At the tail of a drone one part carries the video antenna's SMA socket (1/4-36 thread) and anchors the battery lead, a flat sleeve of 12 × 7 mm with a ring 0.7 mm proud, against a 50 N tug each time the plug is pulled. From the centre, with z from the ground, it fits on 5 mm standoffs at x = 90.5, y = ±25, between side covers 60 mm apart, above a transmitter that reaches z = 96.5 and under a roof at z = 118 that ends at x = 95 and offers an M3 screw at x = 88, y = 0; the covers' own eyes fill the space round the standoffs above z = 115.6. Lead and antenna leave aft and 36° upward, the antenna gets knocked often, and 5,000 are needed a year.

A stiff mount would pass every knock on the antenna into its connector. TPU with 3 mm walls lets the mast lean and spring back.

The part is a rounded hood, open below, 58.8 mm wide. Bores of 5.4 mm slip over both standoffs, and a boss with a hole for an M3 insert hangs it from the roof screw. Its front steps down to z = 115.6 to pass under the covers' eyes.

Lead and socket leave side by side through one sloping face, 16.8 mm apart. The lead's seat opens downward through a 6 mm throat. The 7 mm sleeve snaps through, so a lead with its plug already soldered on can be fitted. Its ring bears behind the wall on about 19 mm², so 50 N makes 2.6 MPa; the hold is to be tested.

The mould is open-and-shut. The 6.5 mm SMA hole lies askew to its opening, so it is drilled afterwards in a jig.

The part in FreeCAD (millimetres):

```python
"""Tail mount."""

import math
import FreeCAD as App
import Part
from FreeCAD import Vector

ARM_ANGLE = 30
ARM_SCREWS = (32, 50)
INSERT_HOLE = 4
RAKE, TOP_Z = 3.6, 112.5  # top plate and side covers fall toward the nose; the plate's underside over the centre
SLOPE = math.tan(math.radians(RAKE))
STANDOFF_Y = ARM_SCREWS[1] * math.sin(math.radians(ARM_ANGLE))
STANDOFF_X = (-124, -76, ARM_SCREWS[1] * math.cos(math.radians(ARM_ANGLE)), 90.5)
DRAFT = 1
EYE_D = 8.4
EYE_BORE = 5.4
EYE_T = 2.2
EYE_GAP = 0.1
TAIL_AT, TAIL_RISE, TAIL_FACE = (103, 0, 114), 36, 29
TAIL_X, TAIL_Z, TAIL_R, TAIL_WALL, TAIL_SCREW_X = (95.5, 106.8), (103, 121.5), (7, 5.5, 2.5), 3, 88  # radii: in plan, above, below
LEAD_Y = -8.3
LEAD = (12, 7)
LEAD_THROAT = 6  # the lead snaps into the tail mount from below
SMA_Y = 8.5
SMA_HOLE = 6.5
TOP = App.Placement(Vector(0, 0, TOP_Z), App.Rotation(Vector(0, 1, 0), -RAKE))
TAIL = App.Placement(Vector(*TAIL_AT), App.Rotation(Vector(0, 1, 0), 90 - TAIL_RISE))


def both(points):
    return [(x, side * y) for x, y in points for side in (-1, 1)]


def span(x, y, z, radii=(0, 0), inset=0):
    """A rectangle between two x and two y, with corner radii at its low and high x."""
    corners = []
    for i, j, angle in ((0, 0, 180), (1, 0, 270), (1, 1, 0), (0, 1, 90)):
        r = radii[i] - inset if radii[i] else 0
        cx = x[i] + (1 - 2 * i) * (inset + r)
        cy = y[j] + (1 - 2 * j) * (inset + r)
        ends = [Vector(cx + r * math.cos(math.radians(a)), cy + r * math.sin(math.radians(a)), z)
                for a in (angle, angle + 90)]
        corners.append((r, Vector(cx, cy, z), angle, ends))
    edges = []
    for n, (r, centre, angle, ends) in enumerate(corners):
        if r:
            edges.append(Part.makeCircle(r, centre, Vector(0, 0, 1), angle, angle + 90))
        edges.append(Part.makeLine(ends[1], corners[(n + 1) % 4][3][0]))
    return Part.Wire(edges)


def drafted(x, y, start, end, radii=(0, 0), edge=0, lean=DRAFT):
    """A prism from the height start to end, which narrows by its draft on the way; edge rounds its far end."""
    inset = abs(end - start) * math.tan(math.radians(lean))
    p = Part.makeLoft([span(x, y, start, radii), span(x, y, end, radii, inset)], True, True)
    if edge:
        p = p.makeFillet(edge, [e for e in p.Edges if abs(e.CenterOfMass.z - end) < 0.01])
    return p


def drafted_disc(d, x, start, end, lean=DRAFT):
    """A round prism from the height start to end, which narrows by its draft on the way."""
    height = abs(end - start)
    near, far = d / 2, d / 2 - height * math.tan(math.radians(lean))
    if end < start:
        return Part.makeCone(far, near, height, Vector(x, 0, end))
    return Part.makeCone(near, far, height, Vector(x, 0, start))


def under_top(x):
    """The height of the top plate's underside."""
    return TOP_Z + x * SLOPE


STANDOFFS = both((x, STANDOFF_Y) for x in STANDOFF_X)


def high_eye(x):
    """The middle of an eye that lies close under the top plate."""
    return under_top(x - EYE_D / 2) - EYE_GAP - EYE_T / 2


TAIL_PARTING, TAIL_STEP = TAIL_Z[0] + TAIL_R[2] + 0.5, high_eye(STANDOFF_X[3]) - EYE_T / 2


def tail_facet(out, width):
    """What lies beyond the sloping face that the lead and the mast leave."""
    p = drafted((TAIL_X[0] - 10, TAIL_X[1] + 10), (-width / 2, width / 2), TAIL_Z[1] + 1, TAIL_Z[0] - 1)
    beyond = Part.makeBox(200, 200, 100, Vector(-100, -100, out))
    return p.common(beyond.transformed(TAIL.toMatrix()))


def tail_room():
    back, half = TAIL_X[1] - TAIL_WALL, STANDOFF_Y + EYE_D / 2
    radius = TAIL_R[0] - TAIL_WALL
    rooms = []
    for x, y in (((TAIL_X[0] - 20, back - 0.2), STANDOFF_Y - EYE_D / 2), ((TAIL_X[0] - 0.8, back), half - TAIL_WALL)):
        rooms.append(drafted(x, (-y, y), TAIL_Z[0] - 1, TAIL_Z[1] - TAIL_WALL, (radius, radius), TAIL_R[1] - TAIL_WALL))
    p = rooms[0].fuse(rooms[1]).removeSplitter()
    p = p.cut(tail_facet(-TAIL_WALL, TAIL_FACE + 5))
    # way in for the lead's inner ring
    width, depth = LEAD[1] + 2, TAIL_WALL + 2
    way = Part.makeBox(2 * LEAD[0], width, depth, Vector(0, LEAD_Y - width / 2, -TAIL_WALL - depth))
    return p.fuse(way.transformed(TAIL.toMatrix())).removeSplitter()


def lead_slot():
    """The lead's seat in the sloping face, with its throat."""
    r = LEAD[1] / 2
    c = LEAD[0] / 2 - r
    low, high = LEAD_Y - r, LEAD_Y + r
    slot = Part.Wire([
        Part.makeLine(Vector(-c, low, 0), Vector(c, low, 0)),
        Part.Arc(Vector(c, low, 0), Vector(c + r, LEAD_Y, 0), Vector(c, high, 0)).toShape(),
        Part.makeLine(Vector(c, high, 0), Vector(-c, high, 0)),
        Part.Arc(Vector(-c, high, 0), Vector(-c - r, LEAD_Y, 0), Vector(-c, low, 0)).toShape(),
    ])
    seat = Part.Face(slot).extrude(Vector(0, 0, -TAIL_WALL))
    throat = Part.makeBox(LEAD[0] + 2, LEAD_THROAT, TAIL_WALL, Vector(0, LEAD_Y - LEAD_THROAT / 2, -TAIL_WALL))
    return seat.fuse(throat).removeSplitter().transformed(TAIL.toMatrix())


def tail_moulding():
    """A rounded block, open below, that carries the SMA socket and grips the battery lead. It slides over the rear standoffs and hangs on a screw."""
    half = STANDOFF_Y + EYE_D / 2 + 0.2
    plan = (STANDOFF_X[3] - EYE_D / 2 - 1, TAIL_X[1]), (-half, half)
    radii = (TAIL_R[1] + 0.5, TAIL_R[0])
    lug = (TAIL_SCREW_X, TAIL_X[0] + 4.5), (-1.5, 1.5)

    parts = []
    for end in (TAIL_STEP - 4, TAIL_Z[1]):
        parts.append(drafted_disc(8, TAIL_SCREW_X, TAIL_STEP, end).fuse(drafted(*lug, TAIL_STEP, end)))
    boss = parts[0].fuse(parts[1]).removeSplitter()
    below = Part.makeBox(400, 200, 100, Vector(-200, -100, -100))
    boss = boss.common(below.transformed(TOP.toMatrix()))
    boss = boss.cut(Part.makeCylinder(INSERT_HOLE / 2, 2 * TAIL_Z[1], Vector(TAIL_SCREW_X, 0, 0)))

    p = drafted(*plan, TAIL_PARTING, TAIL_Z[1], radii, TAIL_R[1])
    p = p.fuse(drafted(*plan, TAIL_PARTING, TAIL_Z[0], radii, TAIL_R[2])).removeSplitter()
    p = p.cut(tail_room())
    p = p.cut(drafted((0, TAIL_X[0]), (-2 * half, 2 * half), TAIL_Z[1] + 1, TAIL_STEP))
    p = p.fuse(boss).removeSplitter()
    p = p.cut(tail_facet(0, TAIL_FACE))
    p = p.cut(lead_slot())
    for x, y in STANDOFFS[6:]:
        p = p.cut(Part.makeCylinder(EYE_BORE / 2, TAIL_Z[1], Vector(x, y, 0)))
    return p


sma_hole = Part.makeCylinder(SMA_HOLE / 2, 2 * TAIL_WALL, Vector(0, SMA_Y, -TAIL_WALL))
result = tail_moulding().cut(sma_hole.transformed(TAIL.toMatrix())).removeSplitter()
Part.show(result)
```
